A servo motor's rear ball bearing must not shift along its seat, because an encoder disc beside it depends on its position. This part holds the outer ring in the aluminium bracket.

Measured from the bearing's exposed face, on its axis:
- The outer ring is 26 mm across; the inner ring, 15.1 mm over its rim, turns and must stay free, as must the seal between them.
- Two bosses, 7.6 mm across, stand 34 mm apart, one each side of the axis. Their faces lie 0.2 mm below the ring's. Each has a recess round its centre, 5.2 mm across and 1.9 mm deep.
- Two M3 screws come through the bosses from the far side and end 1.7 mm beyond the ring's face.
- Cast resin begins 2.4 mm beyond that face.
- The shaft can pull on the ring with 98 N.

Volume: 100,000 a year.

With 2.4 mm of room there is no place for nuts, so the thread has to be in the part itself. I stamp it from 1.5 mm DC01 and draw a collar round each hole, 4.5 mm across and 1.3 mm long. The collars drop into the bosses' recesses and bring the M3 thread to 2.8 mm, more than five turns. The die taps them too, and zinc protects the steel.

The 22.4 mm bore leaves the seal and inner ring free and bears only on the outer ring. The 30 mm outside covers that ring all round. Two lobes of 7.6 mm width reach the screws, blended in with 2 mm radii.

The ring stands 0.2 mm proud, so the screws bend the lobes down onto the bosses and the part works as a spring. I estimate 400 N on the ring, four times the pull; that is still to be tested.

The model, in CadQuery:

```python
"""Bearing retainer. Its screws draw the lobes down on their bosses, with 400 N on the ring; drawn flat"""

import cadquery as cq

RETAINER = (22.4, 30, 1.5)  # bore, outside, sheet
RETAINER_SPAN = 34
RETAINER_COLLAR = (4.5, 1.3)  # drawn out round each thread
BOSS_D = 7.6  # round an M3 screw


def retainer_blank():
    lobes = cq.Workplane("XY").slot2D(RETAINER_SPAN + BOSS_D, BOSS_D).extrude(RETAINER[2])
    return (
        cq.Workplane("XY")
        .circle(RETAINER[1] / 2)
        .extrude(RETAINER[2])
        .union(lobes)
        .edges("|Z")
        .edges(cq.selectors.BoxSelector((-RETAINER[1] / 2, -BOSS_D, -1), (RETAINER[1] / 2, BOSS_D, RETAINER[2] + 1)))
        .fillet(2)
    )


retainer = (
    retainer_blank()
    .faces("<Z")
    .workplane(origin=(0, 0, 0))
    .rarray(RETAINER_SPAN, 1, 2, 1)
    .circle(RETAINER_COLLAR[0] / 2)
    .extrude(RETAINER_COLLAR[1])
    .faces(">Z")
    .workplane(origin=(0, 0, 0))
    .hole(RETAINER[0])
    .faces(">Z")
    .workplane(origin=(0, 0, 0))
    .rarray(RETAINER_SPAN, 1, 2, 1)
    .hole(3)
)

result = retainer
```
